Ten delivery robots a year need a carrier for the battery and electrics in their base. From its centre, x runs across the robot. It rests on two 25 mm rails along y, centred at x = ±55 mm, with M6 bolts at (±55, ±185). The 11.5 kg battery, 175 × 330 mm, stands in the middle, held down by M6 rods at (±102, ±70). Ten boxes, a circuit board with its screwed-on cover and two cable combs stand round it on the wiring layout's holes; the heaviest, 2.4 kg, is at (170, −100). Splash walls are screwed on at y = ±205, x = −300, 0 and 300, 46 mm above the rails. Side panels have their inner faces at x = ±359 and need backing against knocks. Bumps treble all weights.

The boxes want one flat floor, but it overhangs the rails by almost 290 mm each side. A flat 3 mm sheet would sag and bounce there. Folding up both long edges by 60 mm raises the second moment of area from about 920 to 334,000 mm⁴, so the overhang becomes stiff without ribs or brackets.

The same flanges stand at y = ±205 and take the splash walls' screws, in clinch nuts. At 710 mm wide, the floor's ends stop 4 mm short of the side panels and catch them when they are pushed in.

I choose 5052 because it folds without cracking, here round a 4 mm inside radius, and needs no paint. Every hole is laser-cut in the flat, so a full wiring layout costs little more than an empty one. Two bends finish it.

The model, in CadQuery:

```python
"""Tray. Carries the battery and the base's electrics; its flanges stiffen it."""

import cadquery as cq

CLEAR = {3: 3.4, 4: 4.5, 5: 5.5, 6: 6.6, 8: 9}  # clearance holes
CLINCH_HOLE = {4: 5.4, 5: 6.4, 6: 8.7}
SHEET = 3  # aluminium sheet
TUBE = 25
FRAME_FOOT = 82
LOWER_RAIL_X = 55
TRAY_BOLT_Y = 185
RAIL_TOP = FRAME_FOOT + TUBE
TRAY_W, TRAY_L, TRAY_H, BEND_R = 710, 410, 60, 4  # its edges back the side panels against knocks
WALL_SCREW_XS = (-300, 0, 300)
WALL_SCREW_Z = 153
BAR_Y = 70
BAR_ROD_X = 102
COMB_Y = 186
COMB_SCREW_X = 16
BOARD_AT = (290, -110)
BOARD_HOLES = (70, 90)
STANDOFF_D = 4.2
BOARD_COVER_SCREW_Y = 63
TRAY_UNITS = {  # size, places, grams
    "Fuse box": ((70, 150, 45), [(-280, -113)], 450),
    "Contactor": ((50, 80, 58), [(-170, -80), (-170, 45)], 300),
    "Pre-charge resistor": ((40, 60, 20), [(-170, 135)], 60),
    "Drive fuse box": ((50, 90, 35), [(-280, 12)], 220),
    "Motor driver": ((80, 130, 38), [(275, 125), (-275, 125)], 450),
    "Brake unit": ((80, 180, 70), [(170, -100)], 2400),
    "Safety relay": ((45, 200, 60), [(170, 95)], 320),
    "Radio stop receiver": ((60, 70, 28), [(285, 12)], 120),
}
UNIT_SCREW_INSET = 8
SIDES = (1, -1)


def quad(x, y):
    """The point and its mirror images in both axes."""
    return [(a * x, b * y) for a in SIDES for b in SIDES]


def unit_screws(size, grams):
    """Tapped holes under a boxed unit: four, or two across the corners of a light one."""
    corners = quad(size[0] / 2 - UNIT_SCREW_INSET, size[1] / 2 - UNIT_SCREW_INSET)
    return corners if grams > 1000 else corners[::3]


def screws_under(units):
    return [(x + a, y + b) for size, places, grams in units.values() for x, y in places for a, b in unit_screws(size, grams)]


TRAY_BOLTS, BAR_RODS, COMB_SCREWS = quad(LOWER_RAIL_X, TRAY_BOLT_Y), quad(BAR_ROD_X, BAR_Y), quad(COMB_SCREW_X, COMB_Y)
STANDOFFS = [(BOARD_AT[0] + x, BOARD_AT[1] + y) for x, y in quad(BOARD_HOLES[0] / 2, BOARD_HOLES[1] / 2)]
BOARD_COVER_SCREWS = [(BOARD_AT[0], BOARD_AT[1] + s * BOARD_COVER_SCREW_Y) for s in SIDES]

TRAY_HOLES = [(TRAY_BOLTS, CLEAR[6]), (BAR_RODS, CLINCH_HOLE[6]), (STANDOFFS, STANDOFF_D), (BOARD_COVER_SCREWS, CLINCH_HOLE[4]), (screws_under(TRAY_UNITS) + COMB_SCREWS, CLEAR[4])]

inside = (
    cq.Workplane("XY", origin=(0, 0, SHEET))
    .box(TRAY_W, TRAY_L - 2 * SHEET, TRAY_H, centered=(True, True, False))
    .edges("|X and <Z")
    .fillet(BEND_R)
)
tray = (
    cq.Workplane("XY")
    .box(TRAY_W, TRAY_L, TRAY_H, centered=(True, True, False))
    .edges("|X and <Z")
    .fillet(BEND_R + SHEET)
    .cut(inside)
)
for places, d in TRAY_HOLES:
    tray = tray.cut(cq.Workplane("XY").pushPoints(places).circle(d / 2).extrude(SHEET))

wall_holes = (
    cq.Workplane("XZ")
    .pushPoints([(x, WALL_SCREW_Z - RAIL_TOP) for x in WALL_SCREW_XS])
    .circle(CLINCH_HOLE[5] / 2)
    .extrude(TRAY_L / 2, both=True)
)

result = tray.cut(wall_holes)
```
